Design the plate that holds a telescope's main mirror and tilts with it. Take its mirror-side face as datum. The glass is 152 mm across, 18 mm thick and 0.69 kg, and lies on three 14 mm cork pads, 2 mm thick, on a 50 mm radius. Three rubber clips, 24 mm wide, hold its edge; each takes two M3 screws 14 mm apart, centred on an 81 mm radius at 0°, 120° and 240°, and starts 7 mm in front of the datum. Behind lies a fixed wall at 34 mm. Through it come three M5 pull screws at 60°, 180° and 300°, tips at 7.5 mm, and three M4 lock screws at 0°, 120° and 240° that push at 14 mm, all on a 66 mm radius. Springs around the M5 screws need 16 mm of length and push with 22 to 36 N. The screws must never reach the glass. The tube is 177.8 mm inside. Yearly need: 3,000.

The screws push and pull at six points on one circle, so the plate mainly has to resist bending between them. It is an A380 die casting, 3.5 mm thick with an 80 mm centre hole. A ring rib 8.5 mm high on the 66 mm radius joins all six points, so the lock screws' push goes along the rib rather than through thin plate.

The M5 bosses are 18 mm high, which leaves the springs their 16 mm. The lock bosses are 14 mm high and cored from the mirror side, with a 3.5 mm cap for the screws to push on.

Beside each M5 boss stands a 30 mm buffer. It meets the wall after 4 mm of travel, with the screw tips still 5.5 mm from the glass. Three posts, 7 mm high, carry the clips on lobes that clear the tube by nearly 3 mm. Draft is 2°, and the threads are cut after casting.

CAD program (FreeCAD, mm):

```python
"""Mirror carrier."""

from math import radians, tan
import FreeCAD as App
import Part
from FreeCAD import Vector

LENGTH = 690
WALL = 3.5
DRAFT = 2
CELL_L = 35
WEB_Z = 14
CELL_Y = LENGTH - CELL_L
MIRROR_D = 152
CARRIER_Y = 635
CARRIER_BORE = 80
BOSS_D = 10
BOSS_H = 14
RIB_H = 8.5
ADJUST_R = 66
POST_R = 81
POST_T = 7
POST_H = 7
CLIP_W = 24
CLIP_SPAN = 14
LOBE_R = POST_R + POST_T / 2 + 1
ADJUST_H, TAKE_UP, BUFFER_D, BUFFER_ANGLE = 18, 4, 5, 12  # a buffer beside each screw lands on the rear cell after the take-up, with the tip 5.5 short of the glass

ORIGIN = Vector(0, 0, 0)
UP = Vector(0, 0, 1)


def slope(angle):
    return tan(radians(angle))


def polar(radius, *angles):
    """Places on a circle, each turned to face outwards."""
    turns = [App.Rotation(UP, a) for a in angles]
    return [App.Placement(turn.multVec(Vector(radius, 0, 0)), turn) for turn in turns]


def placed(piece, places):
    """Copies of the piece, one at each place."""
    copies = []
    for place in places:
        copy = piece.copy()
        copy.Placement = place.multiply(copy.Placement)
        copies.append(copy)
    return copies


def cone(r1, r2, height):
    """An upright cone with its seam to the side, where the ring rib runs."""
    return Part.makeCone(r1, r2, height).rotated(ORIGIN, UP, 90)


def ring(points):
    """A full turn of a profile given as (radius, height) points."""
    outline = Part.makePolygon([Vector(r, 0, z) for r, z in points + points[:1]])
    return Part.Face(outline).revolve(ORIGIN, UP, 360)


def rounded_outline(x, y, radius, z):
    """A rounded rectangle with its corner centres at +-x, +-y."""
    centres = [(x, y), (-x, y), (-x, -y), (x, -y)]
    arcs = [
        Part.makeCircle(radius, Vector(cx, cy, z), UP, 90 * i, 90 * i + 90)
        for i, (cx, cy) in enumerate(centres)
    ]
    edges = []
    for i, arc in enumerate(arcs):
        start = arcs[i - 1].valueAt(arcs[i - 1].LastParameter)
        edges += [Part.makeLine(start, arc.valueAt(arc.FirstParameter)), arc]
    return Part.Wire(edges)


def pad(length, width, radius, height):
    """A drafted block with rounded corners."""
    x, y = length / 2 - radius, width / 2 - radius
    bottom = rounded_outline(x, y, radius, 0)
    top = rounded_outline(x, y, radius - height * slope(DRAFT), height)
    return Part.makeLoft([bottom, top], True, True)


ADJUSTERS = polar(ADJUST_R, 60, 180, 300)
LOCKS = polar(ADJUST_R, 0, 120, 240)
BUFFERS = polar(ADJUST_R, *(a + BUFFER_ANGLE for a in (60, 180, 300)))
POSTS = polar(POST_R, 0, 120, 240)
LOBES = polar(LOBE_R - POST_T, 0, 120, 240)
CLIP_HOLES = [(0, way * CLIP_SPAN / 2) for way in (-1, 1)]


def carrier_casting():
    lean = WALL * slope(DRAFT)
    body = ring([
        (CARRIER_BORE / 2, 0),
        (MIRROR_D / 2, 0),
        (MIRROR_D / 2 - lean, WALL),
        (CARRIER_BORE / 2 + lean, WALL),
    ])
    lobes = placed(pad(2 * POST_T, CLIP_W + 2, 3, WALL), LOBES)
    posts = placed(pad(POST_T, CLIP_W, 2, POST_H).mirror(ORIGIN, UP), POSTS)
    body = body.multiFuse(lobes + posts).removeSplitter()

    # the short wires of the underside are the feet of the posts
    undersides = [f for f in body.Faces if abs(f.CenterOfMass.z) < 0.01]
    body = body.makeFillet(
        0.8,
        [e for f in undersides for wire in f.Wires if wire.Length < 3 * CLIP_W for e in wire.Edges],
    )

    # a ring rib carries the push of the lock screws to the collimation screws
    foot = (WALL + 0.3) / 2
    crest = foot - RIB_H * slope(DRAFT)
    rib = ring([
        (ADJUST_R - foot, WALL),
        (ADJUST_R + foot, WALL),
        (ADJUST_R + crest, WALL + RIB_H),
        (ADJUST_R - crest, WALL + RIB_H),
    ])
    bosses = []
    for places, d, height in ((ADJUSTERS, BOSS_D, ADJUST_H), (LOCKS, BOSS_D, BOSS_H), (BUFFERS, BUFFER_D, CELL_Y + WEB_Z - CARRIER_Y - TAKE_UP)):
        bosses += placed(cone(d / 2 + height * slope(DRAFT), d / 2, height), places)
    body = body.multiFuse([rib] + bosses).removeSplitter()

    feet = []
    for e in body.Edges:
        middle = e.valueAt((e.FirstParameter + e.LastParameter) / 2)
        if abs(middle.z - WALL) < 0.01 and abs(middle.Length - ADJUST_R) < BOSS_D * 0.7:
            feet.append(e)
    body = body.makeFillet(0.8, feet)
    return body.cut(placed(cone(2.5, 2, BOSS_H - WALL), LOCKS))


screw_hole = Part.makeCylinder(5 / 2, ADJUST_H)
clip_holes = Part.makeCompound([
    Part.makeCylinder(3 / 2, POST_H + WALL, Vector(x, y, -POST_H)) for x, y in CLIP_HOLES
])

result = (
    carrier_casting()
    .cut(placed(screw_hole, ADJUSTERS))
    .cut(placed(clip_holes, POSTS))
)
Part.show(result)
```
